In a 600 V rotary switch, this part lets a slow hand wind a spring, then snaps round and closes the contacts. Heights run forward from the cam plate's rear face. Angles run anticlockwise from the sliders' line, switch off; arms, sliders and windows repeat at 180 degrees.

- Turn on a 7.2 mm stem, tapering 0.6 degrees a side rearward.
- Spindle arms at 14.4 to 16.3 mm leave a gap from 36 to 102 degrees, out to 6.4 mm radius. Lag them by 26 degrees when closing (clockwise), by none when opening.
- Hold a torsion spring's hook: 1.5 mm wire, 13 mm mean coil, behind the plate. From 32 degrees the hook curls inward, anticlockwise, at 2.25 mm mean radius.
- Push two sliders, at 2 to 14.2 mm, from 4.75 to 7.75 mm radius against 74 N each.
- Turn the cam by windows from -8 to 72 degrees, radius 8 to 12.7 mm, 1.7 mm thick, with 26 degrees of free play.
- Carry 2 N m if a contact welds.
- Greased; 20,000 a year.

Each neighbour meets the rotor at its own height, so one piece carries four features in a row: dogs, lobes, wings and a sleeve. They can all be moulded in a straight pull, in flame-retardant PA6-GF30.

- **Dogs:** each spans 40 degrees of the 66 degree gap between the arms, which leaves the 26 degrees of lag. With a welded contact each takes 2000 / (2 x 4.9) = 204 N on 7.7 mm², about 27 MPa in shear.
- **Lobes:** the flank rises over 63 degrees, so the sliders are loaded gradually. Past the crest the lobe falls away, and the sliders drive the rotor on.
- **Wings:** they span 53 degrees of the cam's 80 degree windows, which gives the free play.
- **Sleeve:** 10.8 mm across, it fits inside the coils (13 - 1.5 = 11.5 mm) and supports them as they wind tighter. A 1.7 mm curved slot, open at the rear, takes the spring's hook.

CAD program (OpenSCAD, mm):

```openscad
// Snap rotor. Z runs forward; the brief's zero, the cam plate's rear face, is at z = 40.6.

$fn = 96;
eps = 0.01;

WALL = 2;
DRAFT = 0.6;
BOSS_Z = 59;
ROOF_Z = BOSS_Z - WALL;
FREE_PLAY = 26;
CAM_Z = [40.6, 42.3];
HUB_BORE = 16;
RIB_R = 12.3;
CAM_WINDOW = [-8, 72];
LOBE = [[4.7, -2], [6, 29], [8.2, 61]];  // radius, degrees: the rotor's rising flank
LOBE_BACK = 112;
LOBE_Z = 54.9;
LOBE_DRAFT = 0.5;
LOBE_FILLET = 1.2;
DOG = [36, 76];
DOG_R = 6;
GATE_X = 11;
STEM_D = 7.2;
SLEEVE_D = 10.8;
SLEEVE_Z = 34.1;
SNAP_WIRE = 1.5;
SNAP_R = 6.5;
SNAP_BEND_R = 2.25;
SNAP_START = asin(SNAP_BEND_R / (SNAP_R - SNAP_BEND_R));

plate_z = CAM_Z[0] + 0.1;
dog_z = ROOF_Z - 0.3;

function polar(radius, angle) = radius * [cos(angle), sin(angle)];

// How far a drafted wall leans in over a height.
function lean(height, taper = DRAFT) = height * tan(taper);

function arc_centre(a, b, c) =
    let (u = b - a, v = c - a, k = 2 * (u.x * v.y - u.y * v.x))
    a + [v.y * (u * u) - u.y * (v * v), u.x * (v * v) - v.x * (u * u)] / k;

// Points of the counterclockwise arc from a through b to c.
function three_point_arc(a, b, c, steps = 48) =
    let (
        m = arc_centre(a, b, c),
        start = atan2(a.y - m.y, a.x - m.x),
        end = atan2(c.y - m.y, c.x - m.x)
    )
    [for (i = [0:steps]) m + polar(norm(a - m), start + (end - start) * i / steps)];

module wedge(radius, angles, steps = 48) {
    polygon(concat(
        [[0, 0]],
        [for (i = [0:steps]) polar(radius, angles[0] + (angles[1] - angles[0]) * i / steps)]
    ));
}

// Two opposite sectors of a disc or ring.
module sector(radius, angles, inner = 0) {
    difference() {
        for (half = [0, 180]) rotate(half) wedge(radius, angles);
        if (inner > 0) circle(inner);
    }
}

// Its wings have free play in the cam's windows.
module plate() {
    translate([0, 0, plate_z])
        linear_extrude(CAM_Z[1] - plate_z)
            intersection() {
                union() {
                    sector(RIB_R - 0.1, [CAM_WINDOW[0] + FREE_PLAY + 0.3, CAM_WINDOW[1] - 0.3]);
                    circle(HUB_BORE / 2 - 0.15);
                }
                square([2 * GATE_X, 2 * RIB_R], center = true);
            }
}

module lobe_outline() {
    flank = three_point_arc(polar(LOBE[0][0], LOBE[0][1]),
                            polar(LOBE[1][0], LOBE[1][1]),
                            polar(LOBE[2][0], LOBE[2][1]));
    offset(r = LOBE_FILLET) offset(delta = -LOBE_FILLET)
        union() {
            circle(LOBE[0][0]);
            for (half = [0, 180])
                rotate(half)
                    polygon(concat(flank, [polar(LOBE[0][0], LOBE_BACK), [0, 0]]));
        }
}

module lobes() {
    height = LOBE_Z - CAM_Z[1];
    inset = lean(height, LOBE_DRAFT);
    span = [LOBE[0][1], LOBE_BACK];

    // round core
    translate([0, 0, CAM_Z[1] - eps])
        cylinder(h = height + eps, r1 = LOBE[0][0], r2 = LOBE[0][0] - inset);

    // each lobe is convex between its flank's foot and its back
    for (half = [0, 180])
        rotate(half)
            hull() {
                translate([0, 0, CAM_Z[1] - eps])
                    linear_extrude(eps)
                        intersection() {
                            lobe_outline();
                            wedge(RIB_R, span);
                        }
                translate([0, 0, LOBE_Z - eps])
                    linear_extrude(eps)
                        intersection() {
                            offset(delta = -inset) lobe_outline();
                            wedge(RIB_R, span);
                        }
            }
}

module dogs() {
    translate([0, 0, LOBE_Z - eps])
        linear_extrude(dog_z - LOBE_Z + eps)
            sector(DOG_R, DOG, STEM_D / 2);
}

// For the snap spring's hook.
module slot() {
    height = plate_z - SLEEVE_Z;
    outer = SNAP_BEND_R + SNAP_WIRE / 2 + 0.1;
    inner = SNAP_BEND_R - SNAP_WIRE / 2 - 0.1;
    rotate(SNAP_START)
        translate([SNAP_R - SNAP_BEND_R, 0, SLEEVE_Z - eps])
            difference() {
                cylinder(h = height + 3 * eps, r1 = outer, r2 = outer - lean(height));
                translate([0, 0, -eps])
                    cylinder(h = height + 5 * eps, r1 = inner, r2 = inner + lean(height));
                translate([-SLEEVE_D / 2, -SLEEVE_D, -1])
                    cube([SLEEVE_D, SLEEVE_D, height + 2]);
            }
}

module sleeve() {
    height = plate_z - SLEEVE_Z;
    difference() {
        translate([0, 0, SLEEVE_Z])
            cylinder(h = height + eps, d1 = SLEEVE_D - 2 * lean(height), d2 = SLEEVE_D);
        slot();
    }
}

module rotor_bore() {
    height = ROOF_Z - SLEEVE_Z;
    d = STEM_D + 0.25;
    translate([0, 0, SLEEVE_Z - eps])
        cylinder(h = height + eps, d1 = d - 2 * lean(height), d2 = d);
}

module rotor() {
    difference() {
        union() {
            plate();
            lobes();
            dogs();
            sleeve();
        }
        rotor_bore();
    }
}

rotor();
```
